A transfer switch stores its switching energy in two upright compression springs. Each needs a guide that stops it buckling and passes its force down to a lever. Heights are from the lever's pin, at rest.

- Pin: 5.9 mm, with 2.95 mm of its length free for the guide. It rises about 7 mm in use.
- Spring: 14 mm outside, 9 mm inside, 57 mm long when free, 47.5 mm in place; up to 365 N.
- Fixed seat above the spring: 3 mm thick, underside at 55 mm, with an 8.4 x 3 mm window for the guide.
- The case's roof is at 76.5 mm.
- Springs, guides and seat are put together with the springs free, then shut in a press. They must stay shut, slightly shorter than in place, until lever and frame are assembled, and then drop onto the pin.
- 24,000 a year.

Everything the guide does can be cut from one flat blank, so it is stamped from 2.5 mm DC01 and zinc-plated. On the pin it sees only 365 / (5.9 x 2.5) = 25 MPa.

- The foot is 14 mm wide, as wide as the spring, which rests on its two shoulders 7.5 mm above the pin. A 6.2 mm slot, open below, drops over the pin.
- The two radii between shoulders and blade are only 0.3 mm, so that the spring sits flat: they reach 4.3 mm from the middle, and the spring's bore begins at 4.5 mm. At 1.25 mm, like the blank's other corners, they would reach 5.25 mm, and a ground end would ride up to 0.4 mm high on them.
- The blade is 8 mm wide. Its section is 8.4 mm corner to corner, inside the 9 mm spring.
- It ends 7.5 + 57 + 3 = 67.5 mm above the pin, so it already reaches through the seat while the spring is free. At the top of the stroke it is at about 75 mm, under the roof.
- A 2.5 mm hole at 58 mm takes a keeper pin. Resting on the seat, that pin holds the spring about 1.2 mm shorter than in place, so the lever goes in unloaded.

CAD program (CadQuery, mm):

```python
"""Spring guide. It reaches through the free spring and the seat. A keeper pin in its eye holds the pack shut until the frame is riveted."""

import cadquery as cq

LEVER_TIP = (23.5, -35)
ANCHOR = (23.5, 21.5)
LEVER_PIN = 6
GUIDE_T = 2.5
GUIDE_W = 8
GUIDE_SEAT = 7.5
GUIDE_EYE = 2.5
SEAT_T = 3
SPRING_OUTSIDE = 14
SPRING_FREE = 57
SHOULDER_R = 0.3  # between shoulders and blade; ends inside the spring's bore

half, end = SPRING_OUTSIDE / 2, GUIDE_SEAT + SPRING_FREE + SEAT_T

head = (
    cq.Workplane("XY")
    .center(0, (GUIDE_SEAT - 5) / 2)
    .rect(2 * half, GUIDE_SEAT + 5)
    .extrude(GUIDE_T / 2, both=True)
)
blade = (
    cq.Workplane("XY")
    .center(0, end / 2)
    .rect(GUIDE_W, end)
    .extrude(GUIDE_T / 2, both=True)
)
pin_slot = (
    cq.Workplane("XY")
    .center(0, -half / 2)
    .slot2D(half + LEVER_PIN + 0.2, LEVER_PIN + 0.2, 90)
    .extrude(GUIDE_T, both=True)
)
eye = (
    cq.Workplane("XY")
    .center(0, ANCHOR[1] - LEVER_TIP[1] + SEAT_T / 2)
    .circle(GUIDE_EYE / 2)
    .extrude(GUIDE_T, both=True)
)

def inner_corner(edge):
    """True for the two corners between shoulders and blade."""
    centre = edge.Center()
    return abs(centre.y - GUIDE_SEAT) < 0.1 and abs(abs(centre.x) - GUIDE_W / 2) < 0.1


guide = (
    head.union(blade)
    .cut(pin_slot)
    # sharp corners only: the slot's round end runs smoothly into its sides at y = 0
    .edges("|Z")
    .filter(lambda edge: abs(edge.Center().y) > 0.1 and not inner_corner(edge))
    .fillet(GUIDE_T / 2)
    .edges("|Z")
    .filter(inner_corner)
    .fillet(SHOULDER_R)
    .cut(eye)
)

result = guide
```
